Please design the wheel centre for a small two-wheel-drive robot; 300 a year. Measure everything outward from the gearbox's face. The motor's shaft is 3 mm, 12 mm long, with a flat that leaves 2.5 mm, starting 2 mm out. The motor's bracket ends at 2 mm and the chassis plate's edge at 3.5 mm; the plate lies 7 to 10 mm below the axis, so anything larger than the plate allows must start beyond its edge.

A silicone tyre will be moulded and bonded on: 26 mm inside, 32 mm outside, 21.5 mm wide, from 8.5 to 30 mm. It needs a shoulder at each end, below the tread. The wheel carries up to 3.2 N and sees 55 N mm when the motor stalls. It runs on dusty gym floors, and a teacher must be able to take it off with hand tools.

The tyre's mould closes on this part and the shaft needs a true bore, so I turn it from 6061-T6 bar. Bore and drum come from one chucking and run true to each other.

The drum is 26 mm, between flanges of 31 and 29 mm that stay under the 32 mm tread. A 10 mm boss stands 5 mm out of the inner flange. It passes over the chassis plate, keeps the flange 4 mm outside the plate's edge, and leaves the M3 set screw in reach, 2.6 mm from its end.

The bore is blind and 9.5 mm deep. The shaft's end meets its floor, so the hub always stops 0.5 mm short of the bracket. Inside the drum the hub is milled out to 23.5 mm, which leaves a 1.25 mm rim and saves about 17 g. A 4 mm web with six 2.5 mm holes joins rim and boss.

CAD program (build123d, mm):

```python
"""Hub. z = 0 is the boss's end, 2.5 mm outward of the gearbox's face, and z runs outward. MOTOR_FACE and HUB_Y count from the robot's centre line."""

from math import cos, radians, sin
from build123d import *

SHAFT_D = 3
SHAFT_LONG = 12
MOTOR_FACE = 56.5
HUB_Y = 59  # the wheel's sizes run outward from here
DRUM_D = 26
INNER_FLANGE_D = 31
OUTER_FLANGE_D = 29
BOSS_D, BOSS_PROUD, HUB_LONG, HUB_FLANGE, HUB_CHAMFER = 10, 5, 28.5, 1, 0.4
HOLLOW_D, RECESS_DEEP, WEB = 23.5, 1.5, 4
WEB_HOLE, WEB_HOLE_RADIUS, WEB_HOLE_STEP, WEB_GROUPS = 2.5, 8, 30, (135, 315)
SET_SCREW_AT = 2.6
BORE_DEEP = MOTOR_FACE + SHAFT_LONG - HUB_Y  # the shaft's end bears on the bore's floor, which keeps the hub off the bracket
CENTRE_HOLE, CENTRE_DEEP = 2.9, 3


def polar(radius, angle):
    return radius * cos(radians(angle)), radius * sin(radians(angle))


WEB_ANGLES = [group + WEB_HOLE_STEP * k for group in WEB_GROUPS for k in (-1, 0, 1)]

bore, boss, hollow, drum = SHAFT_D / 2, BOSS_D / 2, HOLLOW_D / 2, DRUM_D / 2
recess = HUB_LONG - RECESS_DEEP
with BuildPart() as hub:
    with BuildSketch(Plane.XZ):
        Polygon((bore + HUB_CHAMFER, 0), (boss - HUB_CHAMFER, 0), (boss, HUB_CHAMFER), (boss, recess - WEB), (hollow, recess - WEB),
                (hollow, BOSS_PROUD), (INNER_FLANGE_D / 2 - HUB_CHAMFER, BOSS_PROUD), (INNER_FLANGE_D / 2, BOSS_PROUD + HUB_CHAMFER),
                (INNER_FLANGE_D / 2, BOSS_PROUD + HUB_FLANGE), (drum, BOSS_PROUD + HUB_FLANGE),
                (drum, HUB_LONG - HUB_FLANGE), (OUTER_FLANGE_D / 2, HUB_LONG - HUB_FLANGE),
                (OUTER_FLANGE_D / 2, HUB_LONG - HUB_CHAMFER), (OUTER_FLANGE_D / 2 - HUB_CHAMFER, HUB_LONG), (hollow, HUB_LONG),
                (hollow, recess), (CENTRE_HOLE / 2, recess), (CENTRE_HOLE / 2, recess - CENTRE_DEEP), (0, recess - CENTRE_DEEP),
                (0, BORE_DEEP), (bore, BORE_DEEP), (bore, HUB_CHAMFER), align=None)
    revolve(axis=Axis.Z)
    with Locations(*[polar(WEB_HOLE_RADIUS, angle) for angle in WEB_ANGLES]):
        Hole(WEB_HOLE / 2)
    with BuildSketch(Plane.YZ):
        with Locations((0, SET_SCREW_AT)):
            Circle(3 / 2)  # M3 set screw
    extrude(amount=BOSS_D, mode=Mode.SUBTRACT)

result = hub.part
```
